Please design the upright that holds a robot's side panel stiff. It is welded between two horizontal rails of 19.05 mm square aluminium tube, one above the other with 318.9 mm clear between them. The panel is a 3 mm plastic sheet that lies against the outer faces of both rails and must lie flat on the post too.

Measure from the post's middle. There the panel has a 5.5 mm hole for a 4.2 mm tapping screw into the post. The welded frame is coated before the panel goes on.

People steady the robot by the panel's top edge: allow 100 N sideways per post, acting at the upper rail's centre. Indoor use. Each robot has four posts, and one robot is built a year.

To lie flush with both rails, the post is the same 19.05 mm square section, sawn from 6061-T6 to 318.9 mm. The wall is 3.2 mm. A 100 N push at the upper rail's centre bends the foot with 100 × 328 mm = 33 N·m, which gives 35 MPa. That is low enough for a welded joint, where the metal has lost much of its temper.

Only two holes are needed, both in the face under the panel. A 3.3 mm pilot at mid-height takes the tapping screw. It is drilled after welding, through a template of the panel, so weld distortion does not shift it.

The second is a 3.2 mm vent, 100 mm below the middle. Both ends are closed by the rails, and the hot air must get out during welding. The panel hides it afterwards.

CAD program (build123d, mm):

```python
"""Panel post, laid along X about its middle: +X is its upper end, and the panel lies on its -Y face."""

from collections import namedtuple
from functools import cache
from build123d import *

Tube = namedtuple("Tube", "length holes wide high wall", defaults=((), 25.4, 25.4, 1.6))
Drilled = namedtuple("Drilled", "x face d tapped", defaults=(False,))
HEAVY_WALL = 3.2
VENT = 3.2  # lets the air out of a tube that is welded shut
TAPPING_PILOT = 3.3
UPPER_TOP = 293
PANEL_TOP = 650
PANEL_TUBE = 19.05
SILL_TOP = UPPER_TOP + PANEL_TUBE
POST_PILOT, POST_VENT = Drilled(0, "-Y", TAPPING_PILOT), Drilled(-100, "-Y", VENT)  # the vent lies under the panel
PANEL_POST = Tube(PANEL_TOP - PANEL_TUBE - SILL_TOP, (POST_PILOT, POST_VENT), PANEL_TUBE, PANEL_TUBE, HEAVY_WALL)
FACES = {"+Y": (0, 1, 0), "-Y": (0, -1, 0), "+Z": (0, 0, 1), "-Z": (0, 0, -1)}


def mouth(spec, hole):
    """Where a hole enters a tube, the way out of that face, and the wall's thickness."""
    out = Vector(FACES[hole.face])
    across = spec.wide if "Y" in hole.face else spec.high
    return Vector(hole.x, 0, 0) + out * across / 2, out, spec.wall


def tube(spec):
    """A length of box section along X, about its middle."""
    with BuildPart() as part:
        with BuildSketch(Plane.YZ):
            Rectangle(spec.wide, spec.high)
            Rectangle(spec.wide - 2 * spec.wall, spec.high - 2 * spec.wall, mode=Mode.SUBTRACT)
        extrude(amount=spec.length / 2, both=True)
        for hole in spec.holes:
            at, out, depth = mouth(spec, hole)
            with Locations(Plane(at, z_dir=out)):
                Hole(hole.d / 2, depth + 1)
    return part.part


@cache
def make_panel_post():
    return tube(PANEL_POST)


result = make_panel_post()
```
